A cable has to pass from the sea into a dry hull without letting water follow it, even along its cores. This fitting does that, seven times in each vehicle: 2,100 a year.

- Wall: 6 mm thick, with a 10.2 mm hole. Round the hole is a seat 14 mm across and 1.15 mm deep for a 10 x 1.5 mm O-ring.
- Nut inside: M10 x 1, 5 mm high.
- Next fitting: 21.6 mm away, centre to centre; a spanner or socket must hold the head.
- Cable: 4.5 mm jacket, three cores of 1.5 mm within a 3.8 mm circle.
- Resin is poured from outside; a rubber plug of 6.5 mm diameter, 3 mm long, shuts the inner end.
- 0.5 MPa of fresh or salt water.

Water can creep under a cable's jacket, so the jacket has to end inside the resin. The head has a cup 9 mm across and 7 mm deep: the jacket stops in it, and the bared cores run on through a 6 mm bore filled with resin.

Pressure pushes on the cup with 0.5 x 64 mm² = 32 N. Spread over its 198 mm² side wall, that is 0.16 MPa on the bond.

The 16 mm hexagon covers the 14 mm seat with 1 mm to spare all round, so it closes on metal and the O-ring gets its set squeeze. It is 18.5 mm over corners, which leaves 3 mm to the next head.

The M10 shank is 15 mm long and passes wall and nut with 4 mm over. The part is turned from 6061-T6 and anodised.

The model, in CadQuery:

```python
"""Penetrator. A blank plug with a way for the cable and a cup for the potting."""

import math

import cadquery as cq

FITTING_AF = 16
FITTING_HEAD = 10
FITTING_SHANK = 15
POT_D = 9
POT_DEPTH = 7
CABLE_HOLE = 6


def half_section(*points):
    """The half section of a round piece through (radius, z) points."""
    return cq.Workplane("XZ").polyline(points).close()


def fitting_shank():
    """M10 x 1 shank of every bulkhead fitting, from its tip to the head."""
    return [(4.3, -FITTING_SHANK), (5, -FITTING_SHANK + 0.7), (5, 0)]


def make_blank_plug():
    envelope = half_section(
        (0, 0), (10, 0), (10, FITTING_HEAD - 1.5), (7.5, FITTING_HEAD), (0, FITTING_HEAD)
    ).revolve(360, (0, 0, 0), (0, 1, 0))
    shank = half_section((0, -FITTING_SHANK), *fitting_shank(), (0, 0)).revolve(
        360, (0, 0, 0), (0, 1, 0)
    )
    return (
        cq.Workplane("XY")
        .polygon(6, FITTING_AF / math.cos(math.pi / 6))
        .extrude(FITTING_HEAD)
        .intersect(envelope)
        .union(shank)
    )


penetrator = (
    make_blank_plug()
    .faces(">Z")
    .workplane(origin=(0, 0, FITTING_HEAD))
    .cboreHole(CABLE_HOLE, POT_D, POT_DEPTH)
)

result = penetrator
```
